The middle joint of a strut's two anti-twist links wants a pin. Four ears of 0.6 mm steel, two from each link, interleave there in a stack 3.53 mm thick: two pairs, each with 0.03 mm of play between its ears, and an open gap of 1.07 mm between the pairs. Their holes are 1.6 mm and their tips have a 1.4 mm radius. Count from one face of the stack.

The joint opens and closes by 46 degrees each time the strut works. Twist on the wheel pulls the links apart along the pin with about 11 N. The joint is never taken apart, must not pinch, and must not rattle either. Mud and water reach it. 6,000 a year.

A joint that never comes apart suits a rivet, and a headed one costs very little. I use C10C, soft enough to roll over cold, with zinc plating.

The shank is 1.5 mm, for 0.1 mm of play in the holes. The grip is 3.56 mm, 0.03 mm more than the stack, so the links fold freely without sliding sideways. The formed head is 2.3 mm across and 0.5 mm high. The other end has a conical hollow, 1.1 mm wide and 0.8 mm deep, so that it rolls outward to 2.2 mm without bulging the shank and jamming the hinge.

Both heads overlap the 1.6 mm holes, which holds the 11 N pull, and both stay inside the ears' 2.8 mm tips.

The part in CadQuery (millimetres):

```python
"""Knee pin."""

import cadquery as cq

STRIP_T = 0.6
EAR_PLAY = 0.03  # each rivet is set until its hinge is just free: the wheel's toe has 1.4 degrees of play in all
KNEE_HOLE = 1.6
KNEE_PLAY = 0.1
NOSE_HALF, NOSE_SHIFT = 1.45, (STRIP_T + EAR_PLAY) / 2  # the noses of two equal links interleave
KNEE_PIN = dict(d=KNEE_HOLE - KNEE_PLAY, grip=2 * (NOSE_HALF + NOSE_SHIFT) + EAR_PLAY, head=2.3, high=0.5, tail=2.2, dimple=1.1)


def turned(points):
    """A turned piece from half its section, as (radius, z)."""
    return cq.Workplane("XZ").polyline(points).close().revolve(360, (0, 0), (0, 1))


def hinge_pin(d, grip, head, high, tail, dimple):
    """A hollow-ended rivet as rolled over: its head on z = 0, its shank toward -z."""
    shank, end = d / 2, -grip - high
    hollow = [(0, end + 0.8), (dimple / 2, end)]
    return turned([*hollow, (tail / 2 - 0.25, end), (tail / 2, end + 0.25), (tail / 2, -grip), (shank, -grip), (shank, 0), (head / 2, 0), (head / 2, high - 0.2), (head / 2 - 0.2, high), (0, high)])


result = hinge_pin(**KNEE_PIN)
```
